- Clamps a fibre cable's aramid yarn and its jacket onto a metal anchor. The joint must hold 90 N.
- Datum: y = 0 at the part's front end, on the cable's axis, with the cable toward +y; mm.
- Anchor barrel: 3.0 diameter up to y = 4.0, with two grooves 2.6 across the floor, at y = 1.0 to 1.6 and 2.4 to 3.0. The yarn lies over it, about 0.05 thick once pressed.
- Jacket: 3.0 outside, 0.5 thick, from y = 4.0 on. A 2.0 spigot backs it from inside as far as y = 7.6.
- Before fastening, the part must slide over barrel and loose yarn.
- Room when fitted: a soft boot sits over the part from y = 2.4 on, its bore 3.9 across up to y = 4.0, then narrowing to about 3.5 from y = 4.6 on; a fixed wall stands 0.4 ahead of the front end.
- 200,000 a year, indoors.

The ring has to slide on loosely and then stay closed, so it is brass C260, a ductile alloy, cut from 4.1 x 0.35 tube and tumbled. The 3.4 bore leaves 0.2 a side over the barrel for loose yarn.

One stepped die crimps it to its final shape. Over the barrel the bore closes to 3.1, just the yarn's thickness clear of the brass. Two beads press the yarn into the grooves, so that it has to bend round their edges instead of holding by friction alone.

Past the barrel's end the bore steps down over 0.6 to 2.7. That squeezes the jacket by 0.15 a side against the spigot, enough to grip without cutting through a 0.5 wall.

The length of 7.5 covers both grooves and leaves 2.9 of full grip on the jacket, ending 0.1 before the spigot does. Crimped, it is 3.9 across over the barrel and 3.5 over the jacket, which just fills the boot's bore. The 90 N hold is to be proved by pull tests.

The model, in FreeCAD:

```python
"""Crimp ring."""

import FreeCAD as App
import Part
from FreeCAD import Vector

CABLE_D = 3
ANCHOR_Y = 1.8
BARREL_L = 6.4
GROOVE_YS, GROOVE_W, GROOVE_D = (3.4, 4.8), 0.6, 2.6  # the yarn is crimped into these
RING_Y = 4.2
RING_L = 7.5
RING_WALL = 0.4
YARN_T, JACKET_SQUEEZE, STEP_L = 0.05, 0.15, 0.6  # the ring's second step closes on the jacket


def ring_bore():
    """The crimp ring's bore (radius, y): on the yarn and into the barrel's grooves, then stepped down onto the jacket."""
    land, floor, jacket, step_y = CABLE_D / 2 + YARN_T, GROOVE_D / 2 + YARN_T, CABLE_D / 2 - JACKET_SQUEEZE, ANCHOR_Y + BARREL_L
    beads = [(r, ANCHOR_Y + y + k * GROOVE_W / 3) for y in GROOVE_YS for k, r in enumerate((land, floor, floor, land))]
    return [(land, RING_Y), *beads, (land, step_y), (jacket, step_y + STEP_L), (jacket, RING_Y + RING_L)]


profile = [*ring_bore(), *[(r + RING_WALL, y) for r, y in ring_bore()[::-1]]]
points = [Vector(r, y - RING_Y, 0) for r, y in profile]
face = Part.Face(Part.makePolygon(points + points[:1]))
result = face.revolve(Vector(0, 0, 0), Vector(0, 1, 0), 360)
Part.show(result)
```
